Design the back half of a thumb for a clear toy hand, life-size, which swings 15° on a pin.

Measure from the pin's middle: x along the pin, y to the back of the hand, z up the thumb. The split is at y 0 and the tip near z 64.

A lever's flat blade, 3.6 thick and centred on the split, carries the thumb. Its neck is 8 wide up to z 10; above that it widens to between x −9 and 6, and ends at z 23. It has a 2.4 hole at (x −1.5, z 16).

The front half brings ST2.2 × 9.5 screws through that hole and at (−3, 39), heads at y −3.2. The second has a counterbore 4.9 by 0.8 in the split face. A 1.9 peg at (−14, 55) reaches y 2.5.

Up to about z 20 the thumb moves in a socket from x −16.5 to 17. The socket's back is 11.8 behind the pin at z 12.5, and the thumb leans 5 to 20° forward of it.

Loads: 10 N at the tip, from any side. Quantity: 50,000 yearly.

A sideways push at the tip tries to turn the thumb about the blade's screw. The neck stops it: 10 × (64 − 16) / 8.3 = 58 N, shared by two halves. So the root wall has a notch 8.2 wide and 1.88 deep that fits closely round the neck. On 1.5 × 1.8 mm of wall each half sees about 11 MPa, which clear ABS bears.

The half is injection moulded, with a 1.5 wall and its draw square to the split, so no slide is needed. It is 11.5 deep near the root. At 5° of lean its back still clears the socket by more than 1 mm at z 12.5.

The lower screw boss ends at y 1.8, on the blade's face, so that screw clamps the blade. The upper boss runs 0.8 past the split into the counterbore. Near the tip a 2.05 hole takes the peg and keeps the seam in line. Nail, crease and a ring round the upper screw are lines 0.4 deep.

CAD program (CadQuery, mm):

```python
"""Thumb shell."""

import math
import cadquery as cq


def sin(a):
    return math.sin(math.radians(a))


def cos(a):
    return math.cos(math.radians(a))


def tan(a):
    return math.tan(math.radians(a))


DRAFT, SKIN_DRAFT = 0.6, 2
LINE_WIDTH, LINE_DEPTH = 0.8, 0.4
PILOT = 1.8
BOSS, SPIGOT = 4.7, 0.8
SHELL_REACH = 28
DOWEL = 2
DOWEL_POST = 4.6
DIGIT_WALL = 1.5
THUMB_ROWS = [(-15, 15, 12, 15, 11.5, 2.4), (-15.5, 23, 10.5, 25, 11.5, 2.4), (-15.5, 30, 9, 34, 11, 2.4), (-13.5, 36, 7.5, 43, 10.5, 2.4),
              (-14, 40, 4.5, 50, 10.5, 2.4), (-17.5, 43, -1.5, 55, 10, 2.4), (-21, 50, -7.5, 59.5, 9, 2.4), (-23, 56, -12, 64, 7.5, 2.4)]
THUMB_DOMES = (8, 5.5)
THUMB_SCREWS, THUMB_PEG = [(-1.5, 16), (-3, 39)], (-14, 55)
THUMB_DISC, THUMB_CREASE, THUMB_NAIL = 17, [(-20, 41), (2, 58)], [(-4, 59), (-11, 58.5), (-17, 68)]
THUMB_PLATE = 3.6
THUMB_NECK = 8
DIGIT_REACH = 14


def even_steps(gaps, count):
    """The gap, and the fraction of it, at each of count even steps along a run of gaps."""
    run = [0]
    for gap in gaps:
        run.append(run[-1] + gap)
    out = []
    for i in range(count + 1):
        at = run[-1] * i / count
        k = min(sum(r <= at for r in run), len(gaps)) - 1
        out.append((k, (at - run[k]) / gaps[k]))
    return out


def evened(rows, count):
    """Rows at even steps, on smooth curves through the given ones."""
    gaps = [(math.dist(a[:2], b[:2]) + math.dist(a[2:4], b[2:4])) / 2 for a, b in zip(rows, rows[1:])]
    rates = [[(v - u) / g for u, v in zip(a, b)] for a, b, g in zip(rows, rows[1:], gaps)]
    slopes = [rates[0], *([(p * h + q * g) / (g + h) if p * q else 0 for p, q in zip(a, b)] for a, b, g, h in zip(rates, rates[1:], gaps, gaps[1:])), rates[-1]]
    out = []
    for k, t in even_steps(gaps, count):
        g = gaps[k]
        out.append(tuple((1 + 2 * t) * (1 - t) ** 2 * a + t * (1 - t) ** 2 * g * p + t * t * (3 - 2 * t) * b + t * t * (t - 1) * g * q
                         for a, b, p, q in zip(rows[k], rows[k + 1], slopes[k], slopes[k + 1])))
    return out


def arch(row, spans):
    """Points of a half section from rim to rim, at even distances: a superellipse with draft."""
    ax, ay, bx, by, high, full = row
    middle, across, half = cq.Vector(ax + bx, ay + by) / 2, cq.Vector(bx - ax, by - ay).normalized(), math.hypot(bx - ax, by - ay) / 2
    fine = []
    for k in range(241):
        c, s = -cos(k * 0.75), sin(k * 0.75)
        r = (abs(c) ** full + abs(s) ** full) ** (-1 / full)
        fine.append((c * r * (half - tan(SKIN_DRAFT) * high * s * r), s * r * high))
    points = []
    for i, t in even_steps([math.dist(p, q) for p, q in zip(fine, fine[1:])], spans):
        u, h = (p + (q - p) * t for p, q in zip(fine[i], fine[i + 1]))
        points.append(middle + across * u + cq.Vector(0, 0, h))
    return points


def sunk(arches, depth):
    """The same sections, depth under the surface."""
    out = []
    for i, points in enumerate(arches):
        across = (points[-1] - points[0]).normalized()
        ahead, section = cq.Vector(0, 0, 1).cross(across), []
        for j, p in enumerate(points):
            inward = across if j == 0 else -across if j == len(points) - 1 else ahead.cross(points[j + 1] - points[j - 1]).normalized()
            way = arches[min(i + 1, len(arches) - 1)][j] - arches[max(i - 1, 0)][j]
            section.append(p + inward * depth * min(math.hypot(1, way.dot(inward) / way.dot(ahead)), 1.6))
        out.append(section)
    return out


def domed(points, depth):
    """Sections that close an end over depth."""
    middle, ahead = (points[0] + points[-1]) / 2, cq.Vector(0, 0, 1).cross(points[-1] - points[0]).normalized()
    return [[middle + (p - middle) * cos(a) + ahead * depth * sin(a) for p in points] for a in (17, 34, 50, 66, 81)]


def thumb_skin(depth=0, steps=21, spans=10):
    """A smooth half body behind the parting plane, depth under the outer surface. It runs a little past the plane."""
    arches = sunk([arch(row, spans) for row in evened(THUMB_ROWS, steps)], depth)
    arches = domed(arches[0], depth - THUMB_DOMES[0])[::-1] + arches + domed(arches[-1], THUMB_DOMES[1] - depth)
    wires, past = [], 0.4 + depth / 4
    for points in arches:
        across, crown = (points[-1] - points[0]).normalized(), max(p.z for p in points)
        points = [cq.Vector(p.x, p.y, past * (1 - p.z / crown) ** 2 - p.z) for p in points]
        pace = sum((q - p).Length for p, q in zip(points, points[1:])) / spans
        ends = [(across * tan(SKIN_DRAFT) + cq.Vector(0, 0, way)).normalized() * pace for way in (-1, 1)]
        wires.append(cq.Wire.assembleEdges([
            cq.Edge.makeSpline(points, tangents=ends, parameters=list(range(spans + 1)), scale=False),
            cq.Edge.makeLine(points[-1], points[0]),
        ]))
    return cq.Workplane(obj=cq.Solid.makeLoft(wires).moved(cq.Location(cq.Plane.named("XZ"))))


def beyond(reach):
    """A slab on the far side of the parting plane."""
    return cq.Workplane("XY").box(160 + 2 * reach, reach, 170 + 2 * reach).translate((0, -reach / 2, 65))


def cone(at, d, d_end, top):
    """A round cone square to the parting plane, from top to DIGIT_REACH."""
    return cq.Workplane(obj=cq.Solid.makeCone(
        d / 2, d_end / 2, DIGIT_REACH - top, cq.Vector(at[0], top, at[1]), cq.Vector(0, 1, 0)))


def pillar(at, d, top):
    """A round boss square to the parting plane, with draft."""
    return cone(at, d, d + 2 * (DIGIT_REACH - top) * tan(DRAFT), top)


def cored(at, d, top):
    """A deep hole, d across at its mouth, with draft."""
    return cone(at, d, d - 2 * (DIGIT_REACH - top) * tan(DRAFT), top)


def screw_boss(at, top):
    """One half of a screw joint."""
    return pillar(at, BOSS, top).cut(cored(at, PILOT, top))


def moulded_lines():
    """Shallow grooves in the skin, along lines drawn on its parting plane."""
    (ax, az), (bx, bz) = THUMB_CREASE
    crease = (
        cq.Workplane("XZ", origin=((ax + bx) / 2, 0, (az + bz) / 2))
        .slot2D(math.hypot(bx - ax, bz - az) + LINE_WIDTH, LINE_WIDTH, math.degrees(math.atan2(bz - az, bx - ax)))
        .extrude(-SHELL_REACH)
    )

    points = [cq.Vector(*p) for p in THUMB_NAIL]
    arc = cq.Edge.makeThreePointArc(*points)
    middle, radius = arc.arcCenter(), arc.radius()
    inner, outer = ([middle + (p - middle) * (1 + way * LINE_WIDTH / 2 / radius) for p in points] for way in (-1, 1))
    nail = (
        cq.Workplane("XZ")
        .moveTo(outer[0].x, outer[0].y)
        .threePointArc(outer[1], outer[2])
        .tangentArcPoint(inner[2], relative=False)
        .threePointArc(inner[1], inner[0])
        .tangentArcPoint(outer[0], relative=False)
        .close()
        .extrude(-SHELL_REACH)
    )

    x, z = THUMB_SCREWS[1]
    disc = (
        cq.Workplane("XZ", origin=(x, 0, z))
        .circle(THUMB_DISC / 2)
        .circle(THUMB_DISC / 2 - LINE_WIDTH)
        .extrude(-SHELL_REACH)
    )
    return crease.union(nail).union(disc).cut(thumb_skin(LINE_DEPTH))


outer = thumb_skin()
room = thumb_skin(DIGIT_WALL)
inside = (
    screw_boss(THUMB_SCREWS[0], THUMB_PLATE / 2)
    .union(screw_boss(THUMB_SCREWS[1], -SPIGOT))
    .union(pillar(THUMB_PEG, DOWEL_POST, 0).cut(cored(THUMB_PEG, DOWEL + 0.05, 0)))
)
neck_notch = cq.Workplane("XY").box(THUMB_NECK + 0.2, THUMB_PLATE + 0.16, 6).translate((0, 0, 8))

# All that the half shell leaves free toward its parting plane
hollow = room.union(beyond(20)).cut(inside)

result = outer.union(beyond(10)).cut(hollow).cut(neck_notch).cut(moulded_lines())
```
